The front of a lift's drive space stands open, and it needs a cover that keeps grinding dust, boots and fingers away from the screw and motor and comes off for service. With zero at the deck's top and the lift's middle, two side walls have their outer faces at ±295 mm and M5 threads in their front edges at ±288.65, 40 and 200 mm up; above them a guide plate has M5 threads at ±90 and ±270, 248.1 mm up, and its front lies 1 mm further back to leave room for the bellows' 1 mm fabric tab, which this cover must clamp. The bellows' pleats begin at 256.4 mm, and the yearly need is 200.

Walls and guide plate offer one level surface once the fabric tab is in place, so the cover can be a plain flat sheet: 1.52 mm DC01, cut by laser, with no bends.

It measures 594 × 254.4 mm. That stands 2 mm past the side walls on each side, keeps 1 mm off the deck, and ends 1 mm below the first pleat. The corners have a 2 mm radius.

Eight 5.5 mm holes match the M5 threads. The four along the top press the bellows' tab on the guide plate, at most 180 mm apart. The other four hold the sides. The lower edge is free between the side walls, so a hard kick can press it in. A fitter takes the sheet off with one hex key.

The part in build123d (millimetres):

```python
"""Lift casing."""

from build123d import *

X = Vector(1, 0, 0)
CLEAR = {3: 3.4, 4: 4.5, 5: 5.5, 6: 6.6, 8: 9, 10: 11, 12: 13.5}
THIN = 1.52
STOUT = 4.76
SLAB = 12.7
RAIL = 38.1
CASTOR_H = 174
RAIL_Z = CASTOR_H + SLAB
DECK = RAIL_Z + RAIL + STOUT
LIFT_X1 = 1196
LIFT_Y = 295
GUIDE_TOP = 484
WALL_H = GUIDE_TOP - SLAB - DECK
CASING_ROWS = (40, 200)
CASING_BOLTS = (-270, -90, 90, 270)
BELLOWS_T = 1


def outline(*points, radius=0):
    with BuildSketch() as sketch:
        Polygon(*points, align=None)
        if radius:
            fillet(sketch.vertices(), radius)
    return sketch.sketch


def oblong(a0, a1, b0, b1, radius=0):
    return outline((a0, b0), (a1, b0), (a1, b1), (a0, b1), radius=radius)


def discs(points, d):
    with BuildSketch() as sketch:
        with Locations(*points):
            Circle(d / 2)
    return sketch.sketch


def along_x(sketch, x0, x1, mode=Mode.ADD):
    """Extrudes a sketch drawn in (y, z)."""
    extrude(Plane.YZ.offset(x0) * sketch, x1 - x0, dir=X, mode=mode)


LIFT_WALL_Y = LIFT_Y - SLAB / 2
CASING_X = LIFT_X1 + BELLOWS_T
CASING_SCREWS = [(side * LIFT_WALL_Y, z) for side in (-1, 1) for z in CASING_ROWS] + [(y, WALL_H + SLAB / 2) for y in CASING_BOLTS]

with BuildPart() as casing:
    along_x(oblong(-LIFT_Y - 2, LIFT_Y + 2, 1, WALL_H + SLAB + 1, 2) - discs(CASING_SCREWS, CLEAR[5]), CASING_X, CASING_X + THIN)

result = casing.part
```
